The scanner on top of a sweeper's mast needs a roof against sun and rain. Its flat top is 90 mm across, with three M4 threads, 9 mm deep, on a 60 mm circle. Measured down from that top, the window is 86 mm across and runs from 7 to 48 mm. The scanner looks out all round from a point on its axis 27 mm down, and up to 15° above level; nothing may cross that view. It is the highest point of the machine, at 1.34 m, where people can reach the edge and branches brush it. One per machine, 300 a year.

A flat disc does the job, so I laser cut it from 2 mm 5052 aluminium, which needs no coating outdoors. A moulded cap would need a tool for no gain.

The diameter is a balance between shade and view. At 160 mm the edge stands 37 mm outside the window, so the whole window is shaded once the sun is above about 52°. Seen from the scanner's centre the edge lies at atan(27/80), nearly 19° up, clear of the 15° it needs. Beyond about 200 mm it would cut into the view.

Three 4.5 mm holes match the threads. The disc is tumbled after cutting, because its rim is within reach of hands.

The model, in CadQuery:

```python
"""Lidar cap."""

import cadquery as cq

CAP_BOLTS = 60
CAP_D = 160
CAP_T = 2


# keeps sun and rain off the window
cap = (
    cq.Workplane("XY")
    .circle(CAP_D / 2)
    .extrude(CAP_T)
    .faces(">Z")
    .workplane(origin=(0, 0, CAP_T))
    .polarArray(CAP_BOLTS / 2, 0, 360, 3)
    .hole(4.5)
)

result = cap
```
